A satellite antenna with a built-in compass stands on a short mast at each rear corner of a spraying drone's canopy. Please design the mast.

Its foot stands in a metal base with a 10.1 mm bore, 8 mm deep. Its top goes into the antenna's socket, also 10.1 mm, 8 mm deep. The antenna's lead runs up through the middle, and its plug needs a 7.5 mm way. From the floor of the lower seat to the stop in the antenna there may be 25 to 40 mm.

The antenna weighs 40 g. The worst load is a careless hand: 30 N sideways, 30 mm above the base. Nothing near the compass may be magnetic, and the mast stands in rain and spray. We use 4,000 a year.

The compass rules out steel, and the load is small, so I use phenolic laminate tube: non-magnetic, non-conducting and cheap to saw.

The two seats set the outside at 10 mm. A bore of 8 mm lets the plug through and leaves a 1 mm wall. The hand's 30 N at 30 mm makes 0.9 N m; over a section modulus of 58 mm³ that is about 16 MPa, which is modest for this laminate.

I cut it 31 mm long. Of that, 8 mm sits in the base and 8 mm in the antenna, so 15 mm shows between them. More length would give the hand a longer lever. The ends are sawn square, and there are no holes or threads, since glue holds both ends.

The model, in build123d:

```python
"""Mast, drawn lying along X: its foot is at x = 0, and +x is up."""

from build123d import *

MAST_D = 10
MAST_BORE = 8
MAST_L = 31


def boss(start, way, d, length, taper=0, mode=Mode.ADD):
    with BuildSketch(Plane(start, z_dir=way)) as sketch:
        Circle(d / 2)
    extrude(sketch.sketch, length, taper=taper, mode=mode)


def bore(start, way, d, length, taper=0):
    boss(start, way, d, length, taper, Mode.SUBTRACT)


def cross_hole(centre, way, d, length=120):
    bore(Vector(centre) - way * length / 2, way, d, length)


d = MAST_D
inside = MAST_BORE
length = MAST_L
cross_holes = ()

with BuildPart() as part:
    with BuildSketch(Plane.YZ):
        Circle(d / 2)
        Circle(inside / 2, mode=Mode.SUBTRACT)
    extrude(amount=length)
    for x, way, size in cross_holes:
        cross_hole((x, 0, 0), way, size)

result = part.part
```
